A shallow electrical box on a machine's mast has a folded shell, open at both ends and in front. Please design the closure for an end; both ends are alike, so 120 a year.

The shell is mild steel 3.42 mm thick, 170 mm wide and 70 mm deep outside, with 4 mm inside radii at its two folds. The closure sits inside the shell, flush with its end and with its front edges.

The lid, also 3.42 mm thick, lies across the front. Two M5 x 12 screws hold it at each end, 60 mm to either side of the box's centre line, and they enter this piece from the front, 6.35 mm from the box's end. They must survive repeated opening. The box lives in rain and beside a hammer, and the joint to the shell has to be tight.

This piece closes the end and also gives the lid's screws something to bite in. If I make it thick enough for threads in its edge, no brackets or nuts are needed.

So it is a flat laser-cut plate in S235, 12.7 thick. An M5 thread in the middle of that edge has 3.85 of metal on each side. A 6.35 plate would leave 0.7, which would bulge or break out. The thickness also puts the thread's centre 6.35 from the end, where the lid's screws come.

The shell is 163.2 x 66.6 inside. A plate of that size would have no play there, and a shell folded slightly narrow wouldn't take it. So each of the three edges that meet the shell stands 0.3 back from it, which makes the outline 162.6 x 66.3, with 4 mm corners to match the folds. The plate then drops in, is held flush in front and is welded all along those three edges, which closes the gap and makes the joint tight.

The two threaded holes are 12 deep. Under the 3.42 lid, a 12 mm screw engages about 8.6, well over its own diameter, so the thread lasts through many openings.

The model, in build123d:

```python
"""Panel end. X runs from the box's centre line, Y forward from the outside of the shell's back, Z from the middle of the plate's thickness, 6.35 from the box's end."""

from build123d import *

T3 = 3.42
T13 = 12.7
BEND_R = 4  # inside radius of sheet to T3
CLEAR = {3: 3.4, 5: 5.5, 6: 6.6, 8: 9, 10: 11, 12: 13.5, 16: 17.5, 20: 22, 24: 25}  # clearance holes; tapped holes are drawn at the thread's size
SIDES = (-1, 1)
PANEL = (170, 70, 420)
LID_INSET = 25
WELD_PLAY = 0.3  # at each edge that is welded to the shell, so that the plate drops in


def outline(*corners, mode=Mode.ADD):
    """A polygon in the open sketch; a third number rounds that corner."""
    area = sum(a[0] * b[1] - b[0] * a[1] for a, b in zip(corners, corners[1:] + corners[:1]))
    face = Face(Wire.make_polygon([c[:2] for c in (corners if area > 0 else corners[::-1])]))
    for x, y, radius in (c for c in corners if len(c) > 2):
        face = face.fillet_2d(radius, [face.vertices().sort_by_distance((x, y, 0))[0]])
    add(face, mode=mode)


def mirrored(*half):
    """Corners right of the sketch's Y axis, followed by their mirror images."""
    return (*half, *((-c[0], *c[1:]) for c in half[::-1]))


def holes(d, *centres):
    with Locations(*centres):
        Circle(d / 2, mode=Mode.SUBTRACT)


def thick(t):
    extrude(amount=t / 2, both=True)


def rod(d, start, way, length, mode=Mode.ADD):
    with Locations(Plane(start, z_dir=way)):
        Cylinder(d / 2, length, align=(Align.CENTER, Align.CENTER, Align.MIN), mode=mode)


def drill(d, start, way, depth):
    rod(d, start, way, depth, Mode.SUBTRACT)


SOUTH = (0, -1, 0)
size = PANEL
bolts = ()
aerial = None

w, d, _ = size
with BuildPart() as plate:
    with BuildSketch():
        outline(*mirrored((w / 2 - T3 - WELD_PLAY, T3 + WELD_PLAY, BEND_R), (w / 2 - T3 - WELD_PLAY, d)))
        if bolts:
            holes(CLEAR[10], *bolts)
        if aerial:
            holes(16, aerial)
    thick(T13)
    for side in SIDES:
        drill(5, (side * (w / 2 - LID_INSET), d, 0), SOUTH, 12)

result = plate.part
```
